Four of these a year hold the lower frame of a 10 kg camera boat under its hull, in fresh and salt water. Measured from its lower end, each one stands on a 3 mm rail, through which an M4 screw enters by 9 mm, and meets an 8 mm thick rib 185 mm higher, from which another M4 screw on the same axis enters by 10 mm; on its way it passes a slot in the foam that is 9 mm wide fore and aft. When the boat is set down hard on one skid, an upright can take 50 N upward, applied 21 mm outboard of its axis.

The slot allows 9 mm, and the rib is 8 mm thick, so I take 8 mm square 6063-T6 bar, sawn to 185 mm. It leaves 0.5 mm to the foam on each side.

The offset load bends the bar with 50 × 21 = 1,050 N mm. At its weakest, through an M4 thread, the section modulus is about 82 mm³, so the stress is 13 MPa. The alloy stands more than ten times that, and a thinner bar would be strong enough. But the screws go into its ends, and 8 mm is what leaves 2 mm of metal round an M4 thread.

Each end is drilled and tapped on the axis. The threads run about 1 mm deeper than the screws reach, so the screws clamp before they run out of thread. There is nothing else on the bar.

CAD program (build123d, mm):

```python
"""Middle upright."""

from collections import namedtuple
from build123d import *

X = Vector(1, 0, 0)
Z = Vector(0, 0, 1)
UP = (Align.CENTER, Align.CENTER, Align.MIN)
PITCH = {2: 0.4, 2.5: 0.45, 3: 0.5, 4: 0.7, 6: 0.75, 8: 1, 10: 0.75, 12: 1.5}  # coarse up to M4, fine from M6 on; this bar needs only M4
BAR = 8
RIB_Z = 233
POST_Z = 48
GUARD_Z = 122
RAIL_SCREWS_Z = (70, 170)
Drilled = namedtuple("Drilled", "at along d depth tap sink", defaults=(0, 0))


def aim(at, way, across=None):
    """A place whose z points that way."""
    return Location(Plane(origin=at, z_dir=way, x_dir=across))


def through(at, along, d, depth):
    """A hole tapped right through."""
    return Drilled(at, along, d, depth, depth)


def blind(at, along, d, screw):
    """A tapped hole for a screw that goes in so deep."""
    return Drilled(at, along, d, screw + 3.2 * PITCH[d], screw + 1.6 * PITCH[d])


def drill(holes):
    """Cuts holes in the piece in hand: plain, tapped (the core runs on under the thread), or with a 90 degree countersink."""
    for hole in holes:
        with Locations(aim(hole.at, hole.along)):
            Cylinder(hole.d / 2, hole.tap or hole.depth, align=UP, mode=Mode.SUBTRACT)
            if 0 < hole.tap < hole.depth:
                Cylinder((hole.d - PITCH[hole.d]) / 2, hole.depth, align=UP, mode=Mode.SUBTRACT)
            if hole.sink:
                Cone(hole.sink / 2, 0, hole.sink / 2, align=UP, mode=Mode.SUBTRACT)


POST_L = RIB_Z - POST_Z
POST_CROSS_Z = {"front": [GUARD_Z], "middle": [], "rear": RAIL_SCREWS_Z}


def upright_holes(which):
    return [blind((0, 0, 0), Z, 4, 9), *([] if which == "rear" else [blind((0, 0, POST_L), -Z, 4, 10)]),
            *[through((BAR / 2, 0, z - POST_Z), -X, 3, BAR) for z in POST_CROSS_Z[which]]]


which = "middle"

with BuildPart() as bar:
    Box(BAR, BAR, POST_L, align=UP)
    drill(upright_holes(which))

result = bar.part
```
